Five sides of a drone's flat hexagonal body need closing against splashes and fingers. The body has two parallel plates with 40 mm between them; the upper is 2 mm thick and the lower 2.5 mm. Measured from the middle of a side, both plates have slots centred 32 mm to the left and right. Each slot is 2.2 mm wide, with a straight length of 21.2 mm and round ends.

Hinge blocks at the neighbouring corners leave 173 mm along the side. On one of the five, a small service port, 24 x 14 mm, sticks to the outer face, centred 55 mm from the middle and 12 mm below mid-height.

Standoffs carry the load between the plates, so this part only has to stay put without screws of its own. Expect spray mist. We need 1,000 a year.

With no load to speak of, this can be a flat piece that the two plates trap between them. I rout it from 2 mm phenolic laminate, which resists the mist and leaves 0.2 mm of play in the slots' width.

The body of the wall is 160 x 40 mm. That leaves about 6.5 mm to the hinge block at each end, so it drops in without fitting; the price is a body that isn't sealed at its corners.

Two tabs on each long edge are 21 mm long and stand out by 2 mm. They end flush with the upper plate and 0.5 mm inside the lower one, so nothing protrudes. A cutter can't leave a sharp inner corner, and a rounded one would hold the plate off the wall's edge. I therefore put a relief of 1.1 mm radius at each tab's root. The port has flat sheet to stick to.

CAD program (FreeCAD, mm):

```python
"""Side wall."""

import FreeCAD as App
import Part
from FreeCAD import Vector

SHEET = 2
BODY_H = 40  # between the plates
WALL_L = 160
TAB_X = 32
TAB_L = 21


def wall_sketch():
    r = 1.1  # reliefs at the tabs' roots
    y = -BODY_H / 2
    edges = []
    last = Vector(-WALL_L / 2, y, 0)
    for x in (-TAB_X, TAB_X):
        left = x - TAB_L / 2
        right = x + TAB_L / 2
        p1 = Vector(left - 2 * r, y, 0)
        p2 = Vector(left, y, 0)
        p3 = Vector(left, y - SHEET, 0)
        p4 = Vector(right, y - SHEET, 0)
        p5 = Vector(right, y, 0)
        p6 = Vector(right + 2 * r, y, 0)
        edges += [
            Part.LineSegment(last, p1).toShape(),
            Part.Arc(p1, Vector(left - r, y + r, 0), p2).toShape(),
            Part.LineSegment(p2, p3).toShape(),
            Part.LineSegment(p3, p4).toShape(),
            Part.LineSegment(p4, p5).toShape(),
            Part.Arc(p5, Vector(right + r, y + r, 0), p6).toShape(),
        ]
        last = p6
    corner = Vector(WALL_L / 2, y, 0)
    edges.append(Part.LineSegment(last, corner).toShape())
    edges.append(Part.LineSegment(corner, Vector(WALL_L / 2, -y, 0)).toShape())

    # the other half of the outline is the same, turned half round
    edges += [e.rotated(Vector(0, 0, 0), Vector(0, 0, 1), 180) for e in edges]
    return Part.Face(Part.Wire(edges))


result = wall_sketch().extrude(Vector(0, 0, SHEET))
Part.show(result)
```
